- Moves the slide of a soldering iron up and down by 40 mm, driven by a pinion on a fixed motor.
- Datum: the lower of two M3 screw holes in the slide's plate; the second is 38 mm above it. The seat is flat and extends from 16 mm below the datum to 45 mm above.
- Pinion: module 0.8, 18 teeth, 20°, 10 mm wide. Its axis lies 12.4 mm from the seat.
- The pinion meshes from 66.5 mm above the datum (slide up) to 106.5 mm (slide down).
- A guide channel round the mesh is 7 mm deep, from 0.3 mm behind the seat's plane.
- At the lowest position an M4 stop screw, its axis 6 mm from the seat, stands 6 mm below the datum and must catch this part.
- Force: 34 N peak at 60 mm/s, in both directions, every cycle.
- Yearly need: 200.

The teeth must match a module 0.8 pinion and wear through many short strokes, so the rack is C45 steel with milled teeth.

The bar is 8 × 6 mm. Its pitch line lies 5.2 mm from the back, which with the pinion's 7.2 mm radius gives the required 12.4 mm. In the 7 mm channel the 6 mm bar keeps 0.3 mm behind it and 0.7 mm before its teeth.

At 118 mm long it begins 6 mm below the datum, where its plain lower end meets the stop screw. Teeth are cut only along the upper part that the pinion uses, with some to spare at both ends. The lower part keeps its full thickness for two tapped M3 holes.

The upper end stands free. At 34 N the teeth push apart with 34 × tan 20° = 12.4 N, at most 61.5 mm beyond the seat. That bends the bar by about 0.1 mm, small against the 1.6 mm working depth of the teeth.

CAD program (build123d, mm):

```python
"""Rack. It is drawn lying: x = 0 is its lower end, 6 mm below the datum, +x is up, and its back lies on the seat at z = 0.

RACK_BOTTOM and RACK_HOLES count from a point 14 mm above the datum.
"""

import math
from build123d import *

CELL = 30
PAD_H = 4
BASE_TOP = PAD_H + CELL
COLUMN_L = 140
BEAM_CELLS = 3
BEAM_BOTTOM = BASE_TOP + COLUMN_L
BEAM_TOP = BEAM_BOTTOM + BEAM_CELLS * CELL
BEAM_Z = (BEAM_BOTTOM + BEAM_TOP) / 2
PLATE_TOP = 45
BLOCK_AT = -14
CARRIAGE_Z = BEAM_Z + BLOCK_AT
MODULE = 0.8
PRESSURE = 20
BACKLASH = 0.06
RACK_W = 8
RACK_H = 6
RACK_BOTTOM = -20
RACK_L = 118
RACK_HOLES = (-14, 24)
RACK_GAPS = range(-14, 7)
HOUSING_S = 43
MOTOR_Z = BEAM_Z + PLATE_TOP + HOUSING_S / 2
RACK_MESH = MOTOR_Z - CARRIAGE_Z - RACK_BOTTOM
CUT = Mode.SUBTRACT


def slab(x, y, z, mode=Mode.ADD):
    """A box between three pairs of coordinates, in the part being built."""
    with Locations((sum(x) / 2, sum(y) / 2, sum(z) / 2)):
        Box(abs(x[1] - x[0]), abs(y[1] - y[0]), abs(z[1] - z[0]), mode=mode)


def both_sides(half):
    """The outline whose right half is given, rising."""
    return [*half, *[(-x, y) for x, y in reversed(half)]]


slope, line = math.tan(math.radians(PRESSURE)), RACK_H - MODULE
gap = (math.pi * MODULE / 2 + BACKLASH) / 2
with BuildPart() as part:
    slab((0, RACK_L), (-RACK_W / 2, RACK_W / 2), (0, RACK_H))
    with BuildSketch(Plane.XZ):
        with Locations(*[(RACK_MESH + k * math.pi * MODULE, line) for k in RACK_GAPS]):
            Polygon(*both_sides([(gap - 1.25 * MODULE * slope, -1.25 * MODULE), (gap + MODULE * slope, MODULE)]), align=None)
    extrude(amount=RACK_W, both=True, mode=CUT)
    with Locations(*[(y - RACK_BOTTOM, 0, RACK_H) for y in RACK_HOLES]):
        Hole(3 / 2)

result = part.part
```
